I need the short support that carries the rear table member of a stone-grinding bench on its end frame. Take the top of the frame's cross beam as zero. The beam is steel tube, 50 mm wide with 7.5 mm outside corner radii, and runs front to back. The table member crosses it at right angles with its underside at 135 mm; it is steel tube, 100 mm wide front to back, 50 mm high, with 5 mm outside corner radii, and centred over your part. Worst case, the whole slab sits at this end: 3,000 N down. Grinding adds 200 N front to back at the table surface, 185 mm up. The joint is permanent, and wet stone slurry runs over it all day. We need 24 a year.

This is a 135 mm strut with a small sideways load, so a piece of S235 hollow section, sawn square at both ends and welded in, is enough. I use 100 x 50 x 2.5 mm tube with the 100 mm side front to back. It then supports the table member over its full width and matches the 50 mm beam the other way.

Compression is 3,000 N / 709 mm² = 4 MPa. The sideways push gives 200 x 185 = 37 N m at the foot, about 2 MPa. Strength therefore doesn't set the section; the length of weld and the match with both members do. The seats are not full, because both members have rounded corners. The beam's top is flat over only 35 mm, so the post's 100 mm walls stand clear of it, by 1.9 mm at their inner faces and 7.5 mm at their outer ones. At the top, the 50 mm walls clear the table member's corners by 0.7 to 5 mm. Fill these grooves with weld; a light bead over the outside won't do. Even the 50 mm walls alone, on the beam's flat, would carry the slab at 3,000 N / (2 x 35 x 2.5 mm²) = 17 MPa. Welding all round, with the grooves filled, closes both ends against slurry, and paint covers the outside. There are no holes or fittings.

CAD program (build123d, mm):

```python
"""Table post."""

from build123d import *

TABLE_Z = 750
TUBE_W, TUBE_H, TUBE_WALL, TUBE_R = 100, 50, 2.5, 5
CROSS_TOP = 565
UNDER_TABLE = TABLE_Z - TUBE_H
FRAME_TUBE = (TUBE_W, TUBE_H, TUBE_WALL, TUBE_R)
TABLE_POST = FRAME_TUBE, UNDER_TABLE - CROSS_TOP


def tube(section, length):
    w, h, wall, r = section
    with BuildPart() as piece:
        with BuildSketch():
            RectangleRounded(w, h, r)
            RectangleRounded(w - 2 * wall, h - 2 * wall, r - wall, mode=Mode.SUBTRACT)
        extrude(amount=length)
    return piece.part


result = tube(*TABLE_POST)
```
